A walking robot's tail swings 90 degrees up and down together with its servo, and this part holds that servo's axis 28 mm behind the rear wall of the body. Measured along the axis from the middle of the case, the servo's horn face lies 21 mm to one side, with four M2 threads on a 16 mm circle, and its back lies 19 mm to the other, carrying a bush 7.7 mm across and 5 mm long with a wider flange at its end. The wall has four M2 threads, 8 mm each way along the axis and 6 mm above and below it; the case's sides reach 16 mm from the axis as it swings, the servo stalls at 1.5 N m, and one part a year is needed.

A bracket on the horn alone would leave the tail hanging on the servo's own output bearing, so this is a U that holds both ends of the axis. For a single piece it is printed in PA12 powder.

The legs are 3.5 mm thick. One screws to the horn, with its heads sunk to leave 1.8 mm under them. The other has an 8 mm bore that runs on the 7.7 mm bush, 1 mm off the case and 0.5 mm off the flange. Only the horn's leg takes the torque: 1,500 N mm / (3.5 x 25²/6) = 4 MPa.

The web is 3 mm thick with a 2 mm rib along each edge. The ribs end 21 mm from the axis, so the swinging case clears them by 5 mm. The wall screws go in through the open U before the servo does. They use four of the web's ten holes.

The part in CadQuery (millimetres):

```python
"""Tail hinge."""

import cadquery as cq

M2_HOLE = 2.4
HEAD_SEAT = 4.4  # counterbore for an M2 head
PITCH = 8
KIT_BORE, KIT_WIDTH, KIT_WALL = 8, 25, 3
DIAMOND = [(PITCH, 0), (0, PITCH), (0, -PITCH), (-PITCH, 0)]  # Dynamixel horn: four M2 on a 16 mm circle
LEAD_IN = 0.4
SERVO_PANEL = 19
HORN_FACE = 21
HINGE_LEG, HINGE_END_R, HINGE_RIB, HINGE_CORNER = 3.5, 11, 2, 4
HINGE_IDLER_SIDE = SERVO_PANEL + 1
HINGE_SEAT = 1.8  # under the heads of the horn screws
HINGE_HOLE_X, HINGE_TAPER = 6, 18
TAIL_HINGE_REACH, TAIL_HINGE_RIB = 28, 7


def kit_holes(bottom, top):
    """The pattern that both legs share: a bore with four M2 holes round it."""
    return (
        cq.Workplane("XY", origin=(0, 0, bottom))
        .circle(KIT_BORE / 2)
        .pushPoints(DIAMOND)
        .circle(M2_HOLE / 2)
        .extrude(top - bottom)
    )


def hinge(reach, rib):
    """U-bracket about a servo's axis (z): one leg is screwed to the horn, the other runs on the idler bush. Its web lies toward -y."""
    top, bottom = HORN_FACE + HINGE_LEG, -HINGE_IDLER_SIDE - HINGE_LEG
    bracket = (
        cq.Workplane("XY", origin=(0, 0, bottom))
        .moveTo(HINGE_END_R, 0)
        .lineTo(KIT_WIDTH / 2, -HINGE_TAPER)
        .lineTo(KIT_WIDTH / 2, -reach)
        .lineTo(-KIT_WIDTH / 2, -reach)
        .lineTo(-KIT_WIDTH / 2, -HINGE_TAPER)
        .lineTo(-HINGE_END_R, 0)
        .threePointArc((0, HINGE_END_R), (HINGE_END_R, 0))
        .close()
        .extrude(top - bottom)
        .faces("<Y")
        .edges("|X")
        .chamfer(HINGE_CORNER)
    )
    for depth, width, corner in ((rib, KIT_WIDTH, 4), (KIT_WALL, KIT_WIDTH - 2 * HINGE_RIB, 2)):  # the gap between the legs, and the pocket between the ribs
        gap = (
            cq.Workplane("XY")
            .box(width, 2 * reach, HINGE_IDLER_SIDE + HORN_FACE, centered=(True, False, False))
            .translate((0, depth - reach, -HINGE_IDLER_SIDE))
            .faces("<Y")
            .edges("|X")
            .fillet(corner)
        )
        bracket = bracket.cut(gap)
    head_seats = (
        cq.Workplane("XY", origin=(0, 0, HORN_FACE + HINGE_SEAT))
        .pushPoints(DIAMOND)
        .circle(HEAD_SEAT / 2)
        .extrude(HINGE_LEG)
    )
    web_holes = (
        cq.Workplane("XZ", origin=(0, -reach, 0))
        .rarray(2 * HINGE_HOLE_X, PITCH, 2, 5)
        .circle(M2_HOLE / 2)
        .extrude(-KIT_WALL - 1)
    )
    return (
        bracket.cut(kit_holes(bottom, top))
        .cut(head_seats)
        .cut(web_holes)
        .faces("<Z")
        .edges("%CIRCLE")
        .filter(lambda e: abs(e.radius() - KIT_BORE / 2) < 0.01)
        .chamfer(LEAD_IN)
    )


result = hinge(TAIL_HINGE_REACH, TAIL_HINGE_RIB)
```
